Two of these shafts, end to end, carry and turn the two rotors of a chocolate spinning machine; one part must serve both sides. All positions run outward from the machine's middle. A coupling hub sits at 9 to 39 mm and, on one side only, a torque limiter at 44 to 124 mm, held endwise. Ball bearings 6206 (30 x 62 x 16) stand at 174 to 190 and 487 to 503 mm, in a sleeve with a 57 mm bore between them. The rotor's hub sits at 565 to 597.4 mm; an M10 bolt draws it against about 1 mm of shims on the shaft's end. Coupling, limiter and hub have 25 mm bores with keyways for 8 x 7 x 25 keys. The torque is 40 N m, and the shaken rotor loads the shaft with about 1 kN at 560 mm. 40 a year.

Bending is worst at the outer bearing's circlip groove, 57 mm from the load: 1,000 x 57 / 2,300 = 25 MPa on 28.6 mm. C45 takes that for good, so the bearings and bores set the sizes.

I turn each end of a 34.925 mm bar and leave its middle as it comes. The step down to 30 mm gives both bearings a shoulder without turning 297 mm of length. Each bearing seat is short, and the shaft beyond it is 29 mm, so the bearing slides freely until it reaches its seat. A circlip holds each one.

The ends are 24.97 mm for the 25 mm bores. A step at 124 mm and a groove at 44 hold the limiter. The other side doesn't need that groove and keyway, but one part for both is simpler than two. The three keyways lie in line, for one milling set-up. The outer end has an M10 thread, 22 mm deep.

The model, in OpenSCAD:

```openscad
// Half shaft. Both are made alike; only the front one carries the torque limiter.

$fn = 96;
eps = 0.01;

ARM_Y = 560;                    // plane of the arms, from the middle of the machine
TAP_DRILL = 8.5;                // for M10
LEAD_IN = 0.5;                  // chamfer where a bearing slides onto its seat
CHAIN_Y = -96;                  // plane of the chain that drives the torque limiter; the limiter's ends, CLUTCH_FROM and CLUTCH_TO, are measured from there toward the machine's middle
CLUTCH_FROM = -28;
CLUTCH_TO = 52;
COUPLING_GAP = 18;
MAIN_BEARING = [30, 62, 16];    // 6206; all bearing seats are k6 and H7, and drawn at the nominal size
INNER_BEARING_AT = 174;
OUTER_BEARING_AT = 487;
SHAFT_BAR = 34.925;
SHAFT_RELIEF_D = 29;
SHAFT_END_D = 25;
SHAFT_PLAY = 0.03;
SHAFT_FROM = COUPLING_GAP / 2;
SHAFT_SHOULDER = 563;
MAIN_GROOVE = [28.6, 1.6];
GROOVE_25 = [23.9, 1.3];
KEY = [8, 7, 25];
KEY_SEAT = 4;
KEYS_AT = [24, 84, 580.5];      // coupling, clutch, hub
SHAFT_THREAD = [22, 27];
HUB_GAP = 62;
STAR_T = 6.35;
HUB_FRONT = ARM_Y + HUB_GAP / 2;
CENTRE_TO = HUB_FRONT + STAR_T;
SHIMS = [24, 17, 1];            // between the shaft's end and the cap on the rotor's hub; 0.1 more opens the backlash of the bevel gears in the hub by 0.065
SHAFT_TO = CENTRE_TO - SHIMS[2];

INNER_SEAT_TO = INNER_BEARING_AT + MAIN_BEARING[2];
OUTER_SEAT_TO = OUTER_BEARING_AT + MAIN_BEARING[2];
SHAFT_STEP = -CHAIN_Y - CLUTCH_FROM;
CLUTCH_CLIP_AT = -CHAIN_Y - CLUTCH_TO;
END_R = (SHAFT_END_D - SHAFT_PLAY) / 2;
END_CHAMFER = 1;
SEAT_R = MAIN_BEARING[0] / 2;
SHAFT_GROOVES = [
    [CLUTCH_CLIP_AT - GROOVE_25[1], GROOVE_25],
    [INNER_BEARING_AT - MAIN_GROOVE[1], MAIN_GROOVE],
    [OUTER_SEAT_TO, MAIN_GROOVE]
];
KEY_FLOOR = SHAFT_END_D / 2 - KEY_SEAT;

// A blind tapped hole down from z = 0, with the drill's point.
module tapped_hole(size, core_d, thread, drill) {
    core = core_d / 2;
    rotate_extrude()
        polygon([
            [0, eps], [size / 2, eps], [size / 2, -thread],
            [core, -thread], [core, -drill], [0, -drill - core * tan(31)]
        ]);
}

// The half section of the turned shaft, as (radius, z).
module shaft_section() {
    difference() {
        polygon([
            [0, SHAFT_FROM],
            [END_R - END_CHAMFER, SHAFT_FROM],
            [END_R, SHAFT_FROM + END_CHAMFER],
            [END_R, SHAFT_STEP],
            [SHAFT_RELIEF_D / 2, SHAFT_STEP],
            [SHAFT_RELIEF_D / 2, INNER_BEARING_AT - 8],
            [SEAT_R, INNER_BEARING_AT - 8 + LEAD_IN],
            [SEAT_R, INNER_SEAT_TO],
            [SHAFT_BAR / 2, INNER_SEAT_TO],
            [SHAFT_BAR / 2, OUTER_BEARING_AT],
            [SEAT_R, OUTER_BEARING_AT],
            [SEAT_R, OUTER_SEAT_TO + 8 - LEAD_IN],
            [SHAFT_RELIEF_D / 2, OUTER_SEAT_TO + 8],
            [SHAFT_RELIEF_D / 2, SHAFT_SHOULDER],
            [END_R, SHAFT_SHOULDER],
            [END_R, SHAFT_TO - END_CHAMFER],
            [END_R - END_CHAMFER, SHAFT_TO],
            [0, SHAFT_TO]
        ]);
        for (groove = SHAFT_GROOVES)
            translate([groove[1][0] / 2, groove[0]])
                square([SHAFT_BAR / 2, groove[1][1]]);
    }
}

// A round-ended key seat along z, cut outward from x = 0.
module key_slot() {
    rotate([0, 90, 0])
        linear_extrude(KEY[1])
            hull()
                for (side = [-1, 1])
                    translate([side * (KEY[2] - KEY[0]) / 2, 0])
                        circle(d = KEY[0]);
}

difference() {
    rotate_extrude() shaft_section();
    for (at = KEYS_AT)
        translate([KEY_FLOOR, 0, at]) key_slot();
    translate([0, 0, SHAFT_TO])
        tapped_hole(10, TAP_DRILL, SHAFT_THREAD[0], SHAFT_THREAD[1]);
}
```
